- Carries the undriven end of a ball screw and stops the carriage if it overruns.
- Heights are from the screw axis. Two seats on the base lie 6.5 mm below, either side of a trough of 26 mm radius, and end at shoulders 45 mm from the middle.
- Each seat has a 4 mm dowel standing 5 mm proud, 30 mm from the middle and 15 mm beyond the ends of the guide rails.
- A 6000 bearing (26 mm outside, 8 wide) is fixed on the screw, from 6 to 14 mm beyond the rails' ends. It must be free to move along as the screw warms.
- Two buffers, 15 mm across and 20 long with M4 studs 10 long, sit 22.5 to each side and 24 above. Their free ends lie 13 mm short of the rails' ends.
- The cover rests 31.5 above, held by two M3 screws 12.75 to each side and 10 mm beyond the rails' ends.
- Room along the screw: 22 mm, from the rails' ends to an end plate.
- Worst load: 6.8 kN on the buffer pair. No axial load from the screw.
- 600 a year.

Here the screw asks for little and the buffers for a lot. The part is milled from 6061-T6, 18 mm long, and anodised black.

- The 26 mm H7 bore goes right through with no lip. The bearing's outer ring can slide, and the bore is cut from one side.
- A rebate 6 mm deep, starting 14.5 above the axis, sets the buffers back. The M4 threads run through the remaining 12 mm.
- The buffer push acts 30.5 mm above the seats and tips the support about its outer edge. The two M5 screws are therefore shifted 2 mm toward the carriage, for a lever of 11 mm.
- Each screw still sees 6,800 × 30.5 / 11 / 2 = 9.4 kN. Class 8.8 would yield at about 9.1 kN, so the screws must be ordered in class 12.9.
- The dowel sockets lie 5 mm the other way, clear of the screws.
- A belly of 22.5 mm radius hangs into the trough and closes the metal under the bore.

The model, in CadQuery:

```python
"""Far support.

Heights (z) are from the base's underside, with the screw axis at 40.5.
x runs away from the motor, from the support's middle, which lies 10 mm beyond the rails' ends."""

import cadquery as cq

PITCH = {3: 0.5, 4: 0.7, 5: 0.8, 6: 1.0}
CLEAR = {3: 3.4, 4: 4.5, 5: 5.5, 6: 6.6}
COUNTERBORE = {3: 6, 4: 8, 5: 9.5, 6: 11}
DRILL_PAST = 2
REAM_STOCK = 0.2
DRILL_POINT = 0.3  # height of a 118 degree point, in diameters
LEAD_IN = 0.5  # chamfer at bores
MOUTH = 0.3  # chamfer at small holes
DOWEL_L = 12
DOWEL_IN = 7
DOWEL_SLIP = 4.03  # hole in the part that is set on a dowel
DOWEL_SOCKET = DOWEL_L - DOWEL_IN + 1
AXIS_Z = 40.5
SEAT_Z = 34  # rails and screw supports stand here
COVER_SCREW_Y = 12.75
SUPPORT_TOP = 72
COVER_TAP = 8.5
FAR_L = 18
EAR_W, EAR_Z, TOWER_W = 86, 52, 60
BELLY_R, BELLY_FILLET = 22.5, 4.5
EAR_SCREW_Y = 36
EAR_DOWEL_Y = 30
EAR_SINK = 7
FAR_SCREWS = [(-2, s * EAR_SCREW_Y) for s in (-1, 1)]  # toward the buffers, whose push would tip the support
FAR_DOWELS = [(5, s * EAR_DOWEL_Y) for s in (-1, 1)]
FLOAT_D = 26
BUFFERS = [(-22.5, 64.5), (22.5, 64.5)]
REBATE_Z, REBATE_DEEP = 55, 6  # the far buffers stand in a rebate of their support


def drilled(d, depth, drill, mouth=0):
    """A blind hole as a solid that rises from the origin, with the drill's deeper end."""
    end = depth + DRILL_PAST
    rim = [(d / 2 + mouth, 0), (d / 2, mouth)] if mouth else [(d / 2, 0)]
    profile = [
        (0, 0),
        *rim,
        (d / 2, depth),
        (drill / 2, depth),
        (drill / 2, end),
        (0, end + DRILL_POINT * drill),
    ]
    return cq.Workplane("XZ").polyline(profile).close().revolve(360, (0, 0), (0, 1))


def tapped(size, depth):
    return drilled(size, depth, size - PITCH[size])


def reamed(d, depth):
    return drilled(d, depth, round(d) - REAM_STOCK, MOUTH)


# a bridge with a belly that hangs into the trough
ears = cq.Workplane("XY", origin=(0, 0, SEAT_Z)).box(FAR_L, EAR_W, EAR_Z - SEAT_Z, centered=(True, True, False))
tower = cq.Workplane("XY", origin=(0, 0, SEAT_Z)).box(
    FAR_L, TOWER_W, SUPPORT_TOP - SEAT_Z, centered=(True, True, False)
)
belly = cq.Workplane("YZ", origin=(0, 0, AXIS_Z)).circle(BELLY_R).extrude(FAR_L / 2, both=True)
support = (
    ears.union(tower)
    .union(belly)
    .edges("|X")
    .edges(cq.selectors.BoxSelector((-FAR_L, -BELLY_R, SEAT_Z - 1), (FAR_L, BELLY_R, SEAT_Z + 1)))
    .fillet(BELLY_FILLET)
)

support = (
    support.copyWorkplane(cq.Workplane("XY", origin=(0, 0, EAR_Z)))
    .pushPoints(FAR_SCREWS)
    .cboreHole(CLEAR[5], COUNTERBORE[5], EAR_SINK)
)
for x, y in FAR_DOWELS:
    support = support.cut(reamed(DOWEL_SLIP, DOWEL_SOCKET).translate((x, y, SEAT_Z)))
cover_tap = tapped(3, COVER_TAP).rotate((0, 0, 0), (1, 0, 0), 180)
for y in (-COVER_SCREW_Y, COVER_SCREW_Y):
    support = support.cut(cover_tap.translate((0, y, SUPPORT_TOP)))

# H7 right through: the 6000 bearing floats
support = (
    support.copyWorkplane(cq.Workplane("YZ", origin=(FAR_L / 2, 0, AXIS_Z)))
    .hole(FLOAT_D)
    .faces("<X")
    .edges("%CIRCLE")
    .edges(cq.selectors.NearestToPointSelector((-FAR_L / 2, 0, AXIS_Z)))
    .chamfer(LEAD_IN)
)

rebate = cq.Workplane("XY", origin=(-FAR_L / 2, 0, REBATE_Z)).box(
    REBATE_DEEP, TOWER_W, SUPPORT_TOP - REBATE_Z, centered=(False, True, False)
)
support = (
    support.cut(rebate)
    .copyWorkplane(cq.Workplane("YZ", origin=(FAR_L / 2, 0, 0)))
    .pushPoints(BUFFERS)
    .hole(4)  # M4 right through
)

result = support
```
